- Holds an air cylinder by its front face, level on a machine bed.
- Datum: the cylinder's axis, 25 mm above the bed, and its front face.
- The front face is 50 mm square and offers four M6 threads on a 32 mm square, starting 4 mm below the surface.
- The rod comes out on the axis. Its nut, 18.5 mm over corners, rests from 7.5 to 12.5 mm ahead of the face; the rod's thread ends at 29.5 mm and should stay usable.
- The bed is drilled for M6 screws from below, class 10.9. A replacement must come back to the same place.
- Worst load: 2.2 kN along the axis at a stop, plus 5 kg hanging about 120 mm ahead of the face. Together they pitch the foot with 60 N m.
- Room: 80 mm wide, 55 mm high.
- 5,000 a year, indoors.

Pitching on a thin foot decides this part. I mill it from 6061-T6 flat bar, 9.5 mm thick, which hides only 2 mm of the rod's thread.

An M6 class 10.9 screw at 13 N m pulls about 10.8 kN. Four in a row keep the foot closed to 43 kN × 9.5 / 6 = 68 N m; two would gape at 34. They sit 60 and 12 mm apart, tapped 11 mm deep, with 1.75 mm of metal on each side of the thread. The outer pair needs ears, so the foot is 72 mm wide and 17 mm high, blended into the 50 mm plate with R10.

Two 3 mm dowel holes, 48 mm apart, bring the foot back into line; the cylinder can still shift 0.3 mm either way in its 6.6 mm screw holes.

The cylinder's screws sit in counterbores 6.3 mm deep, so 6 mm heads don't stand proud. A 22 mm centre hole clears the nut's corners by about 1.8 mm all round.

The part in OpenSCAD (millimetres):

```openscad
// Foot plate. The bore's axis is z, the counterbored front face lies on z = 0, the underside faces -y.

$fn = 96;
eps = 0.01;

BREAK = 0.3;  // broken edges and small lead-ins
SIDE = 50;
SCREW_SQUARE = 32;  // mounting pattern, 4 x M6
DRILL_POINT = 140;
MOUNT_D = 6;
MOUNT_CORE = 5.1;
PLATE_T = 9.5;
FOOT_W = 72;
FOOT_H = 17;
FOOT_R = 10;
PLATE_HOLE_D = 22;  // clears the rod nut
CLEAR_D = 6.6;
COUNTERBORE_D = 11;
COUNTERBORE_DEPTH = 6.3;
// 4 x M6 in the underside; class 10.9 screws at 13 N m keep the foot shut to 68 N m of pitching
FOOT_PITCHES = [60, 12];
FOOT_TAP_L = 11;
FOOT_DRILL_L = 13.5;
// H7 for two ISO 2338 dowels, which line the foot up on the machine
DOWEL_D = 3;
DOWEL_PITCH = 48;
DOWEL_L = 5;
DOWEL_CORE = DOWEL_D - 0.2;
DOWEL_DRILL_L = DOWEL_L + 1;
FOOT_HOLES = [for (pitch = FOOT_PITCHES, s = [-1, 1]) s * pitch / 2];
DOWEL_HOLES = [for (s = [-1, 1]) s * DOWEL_PITCH / 2];
CORNERS = [for (s = [[1, 1], [-1, 1], [-1, -1], [1, -1]]) s * SCREW_SQUARE / 2];

// A hole drilled from z = 0 toward -z, with the drill's point.
module drilled_hole(d, depth) {
    point = d / 2 / tan(DRILL_POINT / 2);
    rotate_extrude()
        polygon([[0, eps], [d / 2, eps], [d / 2, -depth], [0, -depth - point]]);
}

// A countersink for a hole of diameter d that runs from z = 0 toward -z.
module countersink(d) {
    translate([0, 0, -2 * BREAK])
        cylinder(h = 2 * BREAK + eps, r1 = d / 2 - BREAK, r2 = d / 2 + BREAK + eps);
}

// A drilled core, opened to diameter d over the length l and countersunk.
module finished_hole(d, l, core, drill_l) {
    drilled_hole(core, drill_l);
    translate([0, 0, -l])
        cylinder(h = l + eps, d = d);
    countersink(d);
}

// Places its children in the underside, with their -z pointing into the plate.
module underside(holes) {
    for (x = holes)
        translate([x, -SIDE / 2, PLATE_T / 2])
            rotate([90, 0, 0])
                children();
}

module outline() {
    offset(r = -FOOT_R)
        offset(delta = FOOT_R)
            union() {
                square(SIDE, center = true);
                translate([0, (FOOT_H - SIDE) / 2])
                    square([FOOT_W, FOOT_H], center = true);
            }
}

module bore() {
    translate([0, 0, -eps])
        cylinder(h = PLATE_T + 2 * eps, d = PLATE_HOLE_D);
    translate([0, 0, PLATE_T])
        countersink(PLATE_HOLE_D);
    mirror([0, 0, 1])
        countersink(PLATE_HOLE_D);
}

module screw_hole() {
    translate([0, 0, -eps]) {
        cylinder(h = PLATE_T + 2 * eps, d = CLEAR_D);
        cylinder(h = COUNTERBORE_DEPTH + eps, d = COUNTERBORE_D);
    }
    translate([0, 0, PLATE_T])
        countersink(CLEAR_D);
}

difference() {
    linear_extrude(PLATE_T)
        outline();
    bore();
    for (at = CORNERS)
        translate(at)
            screw_hole();
    underside(FOOT_HOLES)
        finished_hole(MOUNT_D, FOOT_TAP_L, MOUNT_CORE, FOOT_DRILL_L);
    underside(DOWEL_HOLES)
        finished_hole(DOWEL_D, DOWEL_L, DOWEL_CORE, DOWEL_DRILL_L);
}
```
